Behind a scrubbing robot's brushes, a curved squeegee gathers the dirty water for suction. It has a sealing blade at the rear. The blade wanted here closes the front, yet has to let the water in.

- It is clamped to the concave front edge of a bar: radius 247 mm, from 9.3° to 170.7°, 10 mm high, with its underside 18 mm above the floor.
- Six M4 screws at mid-height of that edge, at 20, 52, 78, 102, 128 and 160°. A steel strap as high as the bar presses on the blade.
- It must reach the floor along its whole length.
- About 43 N presses both blades down together.
- A drive wheel passes within 10 mm of the bar's edge.
- Wash water, detergent and grit; it is a wearing part.
- 300 a year, plus spares.

A blade that touches the floor everywhere would push the water ahead of it. This one touches between notches: nine half-rounds of 4 mm radius in the lower edge, 15° or about 64 mm apart. They let the film through while the rubber between them keeps the suction space nearly closed.

The strip is 28 mm high, 10 in the clamp and 18 free down to the floor. At 2 mm natural rubber is soft enough to follow the floor under a light load, and takes little of the 10 mm beside the wheel.

It is cut flat, about 693 mm long, on a steel-rule die that makes outline, notches and six 4.5 mm holes in one stroke. Bar and strap bend it to the curve, so no curved mould is needed. Holes and notches are symmetrical about the middle, so a worn blade can be turned front to back for a fresh edge.

The part in build123d (millimetres):

```python
"""Front blade. Notched, to let the water in."""

import math
from build123d import *

CUT = Mode.SUBTRACT
CLEAR = {3: 3.4, 4: 4.5, 5: 5.5, 6: 6.6}  # ISO 273 medium
BAR_Z, BAR_T, BAR_END_Y = 18, 10, 48
REAR_ARC, FRONT_ARC = (22, 259), (8, 247)  # the squeegee bar's edges: centre y, radius
FRONT_BLADE = 2
FRONT_SCREWS = (20, 52, 78, 102, 128, 160)
FRONT_NOTCHES, NOTCH_D = range(30, 151, 15), 8
UP = (0, 0, 1)


def polar(r, angle, x=0, y=0):
    return x + r * math.cos(math.radians(angle)), y + r * math.sin(math.radians(angle))


def facing(point, way):
    """A place whose z axis points that way."""
    return Location(Plane(origin=point, z_dir=way))


def bores(d, places, depth=16):
    """Holes square through a wall, at places that face out of it."""
    with Locations(*places):
        Cylinder(d / 2, depth, mode=CUT)


def break_edges(sheet, thick, size, below=math.inf):
    """Chamfers a sheet's cut edges on both sides up to a height, all but those of its round holes."""
    if size:
        faces = {}
        for face in sheet.faces():
            for edge in face.edges():
                faces.setdefault(edge, []).append(face)
        square = [edge for edge, both_sides in faces.items() if abs(both_sides[0].normal_at(edge @ 0.5).dot(both_sides[-1].normal_at(edge @ 0.5))) < 0.1]
        chamfer([edge for edge in square if not edge.is_closed and abs(edge.length - thick) > 0.01 and (edge @ 0.5).Z < below], size)


BAR_TOP = BAR_Z + BAR_T


def on_arc(arc, angle, out, z=BAR_Z + BAR_T / 2):
    """A place on the bar's rear or front edge, so far off it, facing away from the bar."""
    way = 1 if arc is REAR_ARC else -1
    return facing((*polar(arc[1] + way * out, angle, 0, arc[0]), z), (*polar(way, angle), 0))


def arc_start(arc):
    return math.degrees(math.asin((BAR_END_Y - arc[0]) / arc[1]))


arc = FRONT_ARC
out = 0
thick = FRONT_BLADE
low = 0
angles = FRONT_SCREWS
notches = FRONT_NOTCHES
edge = 0

way, start = 1 if arc is REAR_ARC else -1, arc_start(arc)
with BuildPart() as strip:
    with BuildSketch(Plane((0, arc[0], 0), x_dir=(*polar(1, start), 0), z_dir=(*polar(1, start - 90), 0))):
        with Locations((arc[1] + way * (out + thick / 2), (low + BAR_TOP) / 2)):
            Rectangle(thick, BAR_TOP - low)
    revolve(axis=Axis((0, arc[0], 0), UP), revolution_arc=180 - 2 * start)
    break_edges(strip, thick, edge)
    bores(CLEAR[4], [on_arc(arc, a, out) for a in angles])
    if notches:
        bores(NOTCH_D, [on_arc(arc, a, out, 0) for a in notches])

result = strip.part
```
